A wire feeder rides over the robot's elbow on a sloping bridge. I need the bracket that holds up the bridge's front on the far side; a matching one does the near side, so stay at x below 0. 500 a year.

Coordinates are from the elbow axis: x sideways, y back, z up. A tray's side flange has its outer face at x = -60 and its top edge at z = 221, with two 6.6 mm holes at z = 213, y = 40 and 135. The bridge's front leaf has its rear face at y = 14.5, with a 9 mm hole for an M8 at x = -26, z = 276.

Allow 98 N at that hole in any direction: half of a 10 kg feeder at 2 g. It works in the open, among spatter and moving cables.

The two faces to be joined stand square to each other, so one bend in 3 mm DC01 connects them. One leaf lies outside the tray's flange and takes two M6; the other turns inward behind the bridge's leaf and takes the M8.

The inward leaf crosses over the tray's flange, so its lower edge is notched up to z = 222, which clears the flange by 1 mm. That leaves it 70 mm high. A fore-and-aft push acts 35 mm from the side leaf: 98 x 35 = 3.4 N m, or 33 MPa in a 70 x 3 section. A push inward and down at once is hardest on the side leaf. The hole lies 63 mm above the tray's screws and 35 mm inward of them, so the arm is up to 72 mm: 98 x 72 = 7.1 N m. If only the leaf's front carries it, as far as midway between the screws and less a hole, that is 84 MPa in a 56 x 3 section, 60% of the 140 MPa at which the softest DC01 yields.

The side leaf runs back to y = 172 to reach well past the second screw. Its top slopes from 292 at the front to 222 at the rear, as the load comes in at the front. The inward leaf stops 0.5 mm short of the middle. The bracket is laser-cut flat, has its edges broken, and is then folded and painted.

Square corners and edges left sharp by the laser can cut a hand or a cable that rubs on them. So the six free outer corners are rounded to 5 mm in the cutting outline, and all edges, those of the holes too, are broken by 0.5 mm while the blank is flat. The program draws the round corners; the broken edges are a note to the shop.

The part in FreeCAD (millimetres):

```python
"""Far wedge."""

import math
import FreeCAD as App
import Part
from FreeCAD import Vector

CLEAR = {3: 3.4, 4: 4.5, 5: 5.5, 6: 6.6, 8: 9, 10: 11}
FEEDER_PAD_Z = 197
BRACKET_T = 3
TRAY_W = 120
TRAY_H = 24
WEDGE_Y, WEDGE_TOP, WEDGE_END, WEDGE_BOLTS = 13, 292, 172, [(40, 213), (135, 213)]
BRIDGE_BOLTS = (26, 276)


def folded(x0, x1, y0, y1, t, z, width):
    """Sheet bent between its outer faces y0 and x1, with an inside radius of one thickness."""
    bend = Vector(x1 - 2 * t, y0 + 2 * t, z)
    up = Vector(0, 0, 1)
    edges = [
        Part.makeLine(Vector(x0, y0, z), Vector(bend.x, y0, z)),
        Part.makeCircle(2 * t, bend, up, 270, 360),
        Part.makeLine(Vector(x1, bend.y, z), Vector(x1, y1, z)),
        Part.makeLine(Vector(x1, y1, z), Vector(x1 - t, y1, z)),
        Part.makeLine(Vector(x1 - t, y1, z), Vector(x1 - t, bend.y, z)),
        Part.makeCircle(t, bend, up, 270, 360),
        Part.makeLine(Vector(bend.x, y0 + t, z), Vector(x0, y0 + t, z)),
        Part.makeLine(Vector(x0, y0 + t, z), Vector(x0, y0, z)),
    ]
    return Part.Face(Part.Wire(edges)).extrude(Vector(0, 0, width))


HALF_T = BRACKET_T / 2
WEDGE_FOOT = FEEDER_PAD_Z + 5
WEDGE_SIDE = TRAY_W / 2 + BRACKET_T
WEDGE_FRONT = WEDGE_Y + HALF_T
WEDGE_NOTCH = (WEDGE_Y + 12, FEEDER_PAD_Z + TRAY_H + 1)
WEDGE_CORNER = 5  # spares hands and cables; all edges are also broken by 0.5 on the flat blank, which isn't drawn
WEDGE_SLANT = [(WEDGE_Y + 14, WEDGE_TOP), (WEDGE_END, WEDGE_FOOT + 20), (WEDGE_END, WEDGE_TOP)]


def make_near_wedge():
    wedge = folded(0.5, WEDGE_SIDE, WEDGE_FRONT, WEDGE_END, BRACKET_T, WEDGE_FOOT, WEDGE_TOP - WEDGE_FOOT)
    slant = Part.makePolygon([Vector(0, y, z) for y, z in WEDGE_SLANT + WEDGE_SLANT[:1]])
    wedge = wedge.cut(Part.Face(slant).extrude(Vector(70, 0, 0)))
    wedge = wedge.cut(Part.makeBox(70, WEDGE_NOTCH[0], WEDGE_NOTCH[1] - WEDGE_FOOT, Vector(0, 0, WEDGE_FOOT)))

    # The edges as long as the sheet is thick are its corners; the notch's inner one stays square
    corners = [
        e for e in wedge.Edges
        if abs(e.Length - BRACKET_T) < 0.01
        and math.hypot(e.CenterOfMass.y - WEDGE_NOTCH[0], e.CenterOfMass.z - WEDGE_NOTCH[1]) > 0.01
    ]
    wedge = wedge.makeFillet(WEDGE_CORNER, corners)

    holes = [
        Part.makeCylinder(CLEAR[6] / 2, BRACKET_T, Vector(WEDGE_SIDE, y, z), Vector(-1, 0, 0))
        for y, z in WEDGE_BOLTS
    ]
    x, z = BRIDGE_BOLTS
    holes.append(Part.makeCylinder(CLEAR[8] / 2, BRACKET_T, Vector(x, WEDGE_FRONT, z), Vector(0, 1, 0)))
    for hole in holes:
        wedge = wedge.cut(hole)
    return wedge


result = make_near_wedge().mirror(Vector(0, 0, 0), Vector(1, 0, 0))
Part.show(result)
```
